This plate carries the rear end of a tile saw's rail and lets it tilt from 0 to 45°. Datum: the pivot axis on the plate's inner face, seen from outside, x right, y up.

It turns on an 8.8 mm journal. Its inner face slides on a fixed flat support. Two things stand out of that support: an M8 clamping screw at radius 155 mm, 144° anticlockwise from x, and a 14 mm bush at radius 110 mm, 152°. As the bridge tilts, both move 45° further anticlockwise across the plate. Two stop screws end the tilt at 0 and 45°. One sits in a lug welded to the plate's inside at x −96, y 128 to 152, the other in a tab welded to its outside at x −105, y −54 to −51.

The rail's end takes M8 bolts at (−150, 188.5), (−38, 188.5) and (−94, 233). M4 screws hold a bumper at (−111, 187) and (−77, 187), a hose plate at (−137, 135) and (−116, 135), and an earth lug at (−94, 168).

Rail and head put up to about 130 N on this end, and their weight turns the bridge with about 20 N·m. Wet, gritty, 3,000 a year.

A flat sheet this size would flex under the rail, so the plate is 3 mm DC01 with pressed fields raised by 4 mm on 45° slopes. The slopes are shallow enough for one press stroke. Zinc plating leaves the M4 threads and the earth contact usable.

The zones around both slots stay down in the plane of the inner face, because there the plate must bear on the support.

The clamp slot is 9 mm wide and covers 48.5°; the bush slot is 15 mm wide and covers 55°. Both exceed the 45° of tilt, so the slots' ends never act as stops. They are pierced after forming, so the press can't distort them.

With 3 N·m on the M8 lever the clamp force is about 3/(0.2 × 0.008) = 1.9 kN. At a friction of 0.15 and 155 mm radius that holds 44 N·m, twice what the weight asks.

The outline, about 210 × 315 mm, follows the rail's end at the top and runs down past the pivot.

CAD program (CadQuery, mm):

```python
"""Rear plate."""

import cadquery as cq
from math import cos, dist, radians, sin, tan

PLATE = 3
CLEAR = {4: 4.5, 5: 5.5, 6: 6.6, 8: 9, 20: 20.5}  # holes for screws
TILT = 45
RAIL_W = 134
RAIL_H = 66
RAIL_X = -94
RAIL_Z = 181
TRACK_X = 56
PORTS = [(-TRACK_X, 7.5), (TRACK_X, 7.5), (0, 52)]
EMBOSS = 4
LEVER_R = 155
LEVER_A = 144
BUSH_R = 110
BUSH_A = 152
BUSH_D = 14
HOSE_SCREWS = [(-137, 135), (-116, 135)]
BUMPER_Y = 187
BUMPER_SCREW = 17
BRIDGE_EARTH = (RAIL_X, 168)
UP = cq.Vector(0, 0, 1)


def polar(r, angle):
    return r * cos(radians(angle)), r * sin(radians(angle))


def nearest(face, x, y):
    return min(face.Vertices(), key=lambda v: dist(v.toTuple()[:2], (x, y)))


def shape(*corners):
    """A flat face through corners (x, y) or (x, y, radius)."""
    face = cq.Face.makeFromWires(cq.Wire.makePolygon([cq.Vector(c[0], c[1], 0) for c in corners], close=True))
    for x, y, radius in (c for c in corners if len(c) == 3):
        face = face.fillet2D(radius, [nearest(face, x, y)])
    return face


def both(*corners):
    """The corners, and their mirror images across the y axis."""
    return [*corners, *[(-c[0], *c[1:]) for c in corners[::-1] if c[0]]]


def inward(face, edge, t=0.5):
    """The direction from a point on the face's edge into the face."""
    side = edge.tangentAt(0.5).cross(UP)
    inside = face.distance(cq.Vertex.makeVertex(*(edge.positionAt(0.5) + side).toTuple())) < 0.01
    return edge.tangentAt(t).cross(UP) * (1 if inside else -1)


def outline(face, grow):
    """The outline of a face with rounded corners, grown on all sides."""
    edges = []
    for edge in face.outerWire().Edges():
        a, b, c = [edge.positionAt(t) - inward(face, edge, t) * grow for t in (0, 0.5, 1)]
        edges.append(cq.Edge.makeLine(a, c) if edge.geomType() == "LINE" else cq.Edge.makeThreePointArc(a, b, c))
    return cq.Wire.assembleEdges(edges)


def prism(wire, bottom, height):
    """A wire on the XY plane, extruded upwards from the bottom height."""
    return cq.Workplane("XY").add(wire).toPending().extrude(height).translate((0, 0, bottom))


def holes(part, d, *points, deep=8):
    """Cuts holes through the plate."""
    return part.cut(cq.Workplane("XY", origin=(0, 0, -deep)).pushPoints(points).circle(d / 2).extrude(2 * deep))


def arc_slot(radius, start, end, wide):
    middle, r = (start + end) / 2, wide / 2

    def tip(angle, away):
        (x, y), (dx, dy) = polar(radius, angle), polar(r, away)
        return x + dx, y + dy

    return (
        cq.Workplane("XY")
        .moveTo(*polar(radius + r, start))
        .threePointArc(polar(radius + r, middle), polar(radius + r, end))
        .threePointArc(tip(end, end + 90), polar(radius - r, end))
        .threePointArc(polar(radius - r, middle), polar(radius - r, start))
        .threePointArc(tip(start, start - 90), polar(radius + r, start))
        .close()
        .extrude(20)
        .translate((0, 0, -10))
    )


def sector(inner, outer, start, end, r):
    middle = (start + end) / 2
    wire = (
        cq.Workplane("XY")
        .moveTo(*polar(outer, start))
        .threePointArc(polar(outer, middle), polar(outer, end))
        .lineTo(*polar(inner, end))
        .threePointArc(polar(inner, middle), polar(inner, start))
        .close()
        .val()
    )
    face = cq.Face.makeFromWires(wire)
    return face.fillet2D(r, face.Vertices())


def plate_form():
    """The pressed sheet of a tilt plate, before it is trimmed: a raised field and clover, with a boot and a band sunk into the field."""
    field = shape((-190, -59, 9), (-15, -59, 9), (3, -41, 9), (3, -19, 9), (-17, 1, 9), (-34, 3, 9), (-57, 26, 9), (-57, 125, 9), (-190, 125, 10))
    clover = shape(*both((0, 31, 14), (28, 58, 12), (59, 58, 18), (59, 29, 10), (38, 8, 14), (59, -15, 8), (59, -35, 10)))
    clover = clover.moved(cq.Location(cq.Vector(RAIL_X, RAIL_Z, 0)))
    boot = shape((-76, 105), (-76, 24, 8), (-44, -8, 8), (-25, -10, 7), (-15, -20, 7), (-15, -38, 7), (-23, -46, 7), (-130, -46), (-130, 105))
    disc = cq.Face.makeFromWires(cq.Wire.makeCircle(BUSH_R + 13, cq.Vector(0, 0, 0), UP))
    boot = boot.intersect(disc).Faces()[0]
    boot = boot.fillet2D(6, [nearest(boot, -76, 105), nearest(boot, -130, -46)])
    band = sector(LEVER_R - 14, LEVER_R + 14, LEVER_A - 7, LEVER_A + TILT + 6, 7)
    run, skew = 5, PLATE / 2 * tan(radians(22.5))  # the slopes stand at 45 degrees
    low, high = skew - EMBOSS / 2, skew + EMBOSS / 2
    slope = shape((-run, 0), (low, 0, 2 * PLATE), (high, EMBOSS, PLATE), (run, EMBOSS), (run, EMBOSS + PLATE), (-low, EMBOSS + PLATE, 2 * PLATE), (-high, PLATE, PLATE), (-run, PLATE))
    form = cq.Workplane("XY").box(280, 380, PLATE, centered=(True, True, False)).translate((RAIL_X, 92, 0))
    for face, raised in ((field, 1), (clover, 1), (boot, 0), (band, 0)):
        path = face.outerWire()
        start = max(path.Edges(), key=lambda e: e.Length())
        uphill = inward(face, start) * (2 * raised - 1)
        section = slope.moved(cq.Plane(origin=start.positionAt(0.5), xDir=uphill, normal=uphill.cross(UP)).location)
        form = (
            form.cut(prism(outline(face, run), -10, 20))
            .union(cq.Workplane(obj=cq.Solid.sweep(section.outerWire(), [], path)))
            .union(prism(outline(face, -run), EMBOSS * raised, PLATE))
        )
    return form


def plate_outline():
    left, right, top = RAIL_X - RAIL_W / 2 - 1, RAIL_X + RAIL_W / 2 + 1, RAIL_Z + RAIL_H
    return shape((-198, -66, 6), (-12, -66, 4), (11, -43, 4), (11, 12, 7), (-31, 12, 4), (-49, 29, 4), (-49, 130, 4), (right, 155, 4), (right, top - 3, 3),
                 (RAIL_X, top + 7, 380), (left, top - 3, 3), (left, 155, 4), (-198, 120, 4))


def plate_slots():
    return [arc_slot(LEVER_R, LEVER_A - 2, LEVER_A + TILT + 1.5, CLEAR[8]), arc_slot(BUSH_R, BUSH_A - 9, BUSH_A + TILT + 1, BUSH_D + 1)]


PIVOT_D = 9
RAIL_BOLTS = [(RAIL_X + x, RAIL_Z + z) for x, z in PORTS]
BUMPER_SCREWS = [(RAIL_X + x, BUMPER_Y) for x in (-BUMPER_SCREW, BUMPER_SCREW)]

plate = plate_form().intersect(prism(plate_outline().outerWire(), -10, 20))
for slot in plate_slots():
    plate = plate.cut(slot)
plate = holes(plate, PIVOT_D, (0, 0))
plate = holes(plate, CLEAR[8], *RAIL_BOLTS)
plate = holes(plate, 4, BRIDGE_EARTH, *BUMPER_SCREWS, *HOSE_SCREWS)

result = plate
```
